A walking machine's knee needs something on the shank that reaches up in front of the thigh and stops the joint at straight, once a step, with up to 30 N m. With the knee axis as datum, the front faces of shank and thigh both lie 29 mm ahead of it. The part is held by M5 screws from the front at 50 and 83 mm below the axis and by one from the rear at 30 mm below.

It strikes the thigh through a soft foam pad, 26 mm wide and 6 mm thick, that covers 40 to 112 mm above the axis. It also carries an oval knee cap, 34 × 66 mm, centred 10 mm below the axis, on two 2.9 mm screws from behind at 4 mm above and 12 mm below. An M4 spring anchor may go in from either side, 40 mm ahead and 28 mm up. The yearly need is eight.

The blow acts at the pad's middle, 76 mm up, so 30 N m is 395 N. At the rear screw, 30 mm below the axis, the bending has grown to 395 × 106 mm = 42 N m. The plate is 10 mm thick and about 36 mm wide there, less a 5 mm thread, which gives about 80 MPa in 6061-T6. Hence it is widest, about 40 mm, near the knee and tapers to 30 mm above and 19 mm below.

Above the knee the front steps out to 16 mm and the back is cut away by 6 mm for the pad, so 10 mm remains. That step has a 4 mm root radius, since every strike bends it. A 6 mm deep recess between two ribs lightens the upper half, where the bending is smaller.

The cap sits in an oval seat with 0.4 mm of room. M4 threads on both edges let one plate serve left and right legs. It is milled from thick plate and anodised.

The model, in CadQuery:

```python
"""Knee plate."""

import cadquery as cq

PITCH = {3: 0.5, 4: 0.7, 5: 0.8, 6: 1}
TAP_DRILL = {3: 2.5, 4: 3.3, 5: 4.2, 6: 5}
CLEAR = {3: 3.4, 4: 4.5, 5: 5.5, 6: 6.6}
KNEE_BACK = 14  # the knee axis lies behind the middle of the leg
TUBE = 30
ANCHOR_SCREW = 4
ANCHOR_THREAD = 8
ANCHOR_Y, ANCHOR_Z = -40, 28  # on the knee plate
FRONT = -KNEE_BACK - TUBE / 2
KNEE_SCREW = 5  # holds the plate to the shank
PLATE_TOP, PLATE_END, PLATE_W, PLATE_WIDEST, PLATE_TIP = 112, -93, 30, 41, 19
PLATE_T, PLATE_RIB, PLATE_RAMP, PLATE_EDGE_R = 10, 16, (22, 2), 3
PLATE_END_R, PLATE_FLANK_R, PLATE_BLEND = 9, 60, 10
PLATE_FLARE_Z, PLATE_WIDEST_Z = 20, -14
PLATE_SCREWS_Z = (-50, -83)
TIE_Z = -30
RECESS_W, RECESS_Z, RECESS_DEEP, RECESS_R = 18, (36, 107), 6, 3
PAD_T = 6
PAD_STEP_Z = 24
PAD_STEP_R = 4  # in the root of the plate's step, which every knee strike bends
CAP_Z = -10
CAP_W = 34
CAP_L = 66
CAP_ROOM = 0.4  # round the cap in its seat
CAP_SCREWS_Z = (4, -12)
CAP_HOLE = CLEAR[3]


def drill_depth(m, depth):
    """Depth of the tap drill's full diameter under a blind thread."""
    return depth + 2.5 * PITCH[m]


def front_view(y):
    """A workplane at y: u = x, v = z; its normal points forward."""
    return cq.Workplane("XZ", origin=(0, y, 0))


PLATE_FACE = [
    (FRONT - PLATE_RIB, PLATE_TOP + 10),
    (FRONT - PLATE_RIB, PLATE_RAMP[0]),
    (FRONT - PLATE_T, PLATE_RAMP[1]),
    (FRONT - PLATE_T, PLATE_END - 10),
]

half = [
    (PLATE_W / 2, PLATE_TOP),
    (PLATE_W / 2, PLATE_FLARE_Z),
    (PLATE_WIDEST / 2, PLATE_WIDEST_Z),
    (PLATE_TIP / 2, PLATE_END),
]
plate = (
    front_view(FRONT)
    .polyline(half + [(-x, z) for x, z in reversed(half)])
    .close()
    .extrude(PLATE_RIB)
)
plate = plate.edges("|Y").edges("not(>Z or <Z)").fillet(PLATE_FLANK_R)
plate = plate.edges("|Y").edges(">Z or <Z").fillet(PLATE_END_R)
plate = plate.faces("<Y").edges().fillet(PLATE_EDGE_R)

side = (
    cq.Workplane("YZ", origin=(-PLATE_WIDEST / 2, 0, 0))
    .polyline(
        PLATE_FACE
        + [
            (FRONT, PLATE_END - 10),
            (FRONT, PAD_STEP_Z),
            (FRONT - PAD_T, PAD_STEP_Z),
            (FRONT - PAD_T, PLATE_TOP + 10),
        ]
    )
    .close()
    .extrude(PLATE_WIDEST)
)
side = (
    side.edges("|X")
    .edges(cq.selectors.NearestToPointSelector((0, FRONT - PLATE_T, PLATE_RAMP[1])))
    .fillet(PLATE_BLEND)
)
side = (
    side.edges("|X")
    .edges(cq.selectors.NearestToPointSelector((0, FRONT - PAD_T, PAD_STEP_Z)))
    .fillet(PAD_STEP_R)
)
plate = plate.intersect(side)

recess = (
    front_view(FRONT - PLATE_RIB + RECESS_DEEP)
    .center(0, sum(RECESS_Z) / 2)
    .slot2D(RECESS_Z[1] - RECESS_Z[0], RECESS_W, 90)
    .extrude(PLATE_RIB)
    .faces(">Y")
    .edges()
    .fillet(RECESS_R)
)
cap_seat = (
    front_view(FRONT - PLATE_T)
    .center(0, CAP_Z)
    .ellipse(CAP_W / 2 + CAP_ROOM, CAP_L / 2 + CAP_ROOM)
    .extrude(PLATE_RIB)
)
plate = plate.cut(recess).cut(cap_seat)

plate = (
    plate.copyWorkplane(front_view(FRONT - PLATE_RIB))
    .pushPoints([(0, z) for z in PLATE_SCREWS_Z])
    .hole(CLEAR[KNEE_SCREW])
    .pushPoints([(0, TIE_Z)])
    .hole(KNEE_SCREW)
    .pushPoints([(0, z) for z in CAP_SCREWS_Z])
    .hole(CAP_HOLE)
)

# a tapped hole, with the drill's run-out and point
drill = TAP_DRILL[ANCHOR_SCREW]
deep = drill_depth(ANCHOR_SCREW, ANCHOR_THREAD)
anchor = (
    cq.Workplane("XY", origin=(PLATE_W / 2, ANCHOR_Y, ANCHOR_Z))
    .polyline(
        [
            (0, 0),
            (0, ANCHOR_SCREW / 2),
            (-ANCHOR_THREAD, ANCHOR_SCREW / 2),
            (-ANCHOR_THREAD, drill / 2),
            (-deep, drill / 2),
            (-deep - 0.3 * drill, 0),
        ]
    )
    .close()
    .revolve(360, (0, 0, 0), (1, 0, 0))
)
plate = plate.cut(anchor).cut(anchor.mirror("YZ"))  # it goes in on either side

result = plate
```
